- Spacer that holds the rear torso shell of a tall robot off its frame; three per robot, 600 a year.
- Datum: the frame's rear face, on the post's axis.
- At 0: a flat steel tube face. An M5 × 55 screw comes through the tube, which is 40 deep.
- At 88.5: the inside of the shell, flat, 3.5 thick. An M5 × 12 screw enters from outside.
- Load: a sideways push on the shell, at most 70 N, since more tips the robot over; 23 N a post, at the shell.
- It sits 1.1 m up on a machine that tips easily, so weight counts. Dry interior.

Weight high up is unwelcome, so the post is 6061-T6 aluminium: 25 g, where steel would weigh about 73. It is turned from 12 mm round bar and tapped at both ends.

The length is the gap itself, 88.5. The sideways push bends the post most at the frame, where the thread hollows it: 23 N × 88.5 mm / 165 mm³ = 12 MPa.

The long screw stands 15 mm out of the tube, so the thread is 17 deep. The other end is tapped to the same depth, so the post fits either way round; its screw needs 8.5. Both ends have 0.5 mm chamfers and bear flat on frame and shell.

The model, in OpenSCAD:

```openscad
// Back post.

$fn = 96;

TORSO_WALL = 3.5;
CHEST_Y = 112;
PITCH = [[3, 0.5], [4, 0.7], [5, 0.8], [6, 1], [8, 1.25], [16, 1], [22, 1.5]];
EDGE = 0.5;  // chamfer on turned ends
TUBE = 40;
SHELL_POST_D = 12;
SHELL_POST_THREAD = 17;
BACK_POST_L = CHEST_Y - TORSO_WALL - TUBE / 2;
eps = 0.01;

// A blind tapped hole that goes down from z = 0: the thread, and the drilled hole past it.
module tap_hole(d, depth) {
    pitch = lookup(d, PITCH);
    core = (d - pitch) / 2;
    drilled = depth + 3 * pitch;
    rotate_extrude()
        polygon([
            [0, eps],
            [d / 2, eps],
            [d / 2, -depth],
            [core, -depth],
            [core, -drilled],
            [0, -drilled - core * tan(31)]
        ]);
}

// A turned bar that stands on z = 0, with both ends chamfered.
module bar(d, length) {
    rotate_extrude()
        polygon([
            [0, 0],
            [d / 2 - EDGE, 0],
            [d / 2, EDGE],
            [d / 2, length - EDGE],
            [d / 2 - EDGE, length],
            [0, length]
        ]);
}

d = SHELL_POST_D;
length = BACK_POST_L;
thread = 5;
depth = SHELL_POST_THREAD;

difference() {
    bar(d, length);
    translate([0, 0, length]) tap_hole(thread, depth);
    rotate([180, 0, 0]) tap_hole(thread, depth);
}
```
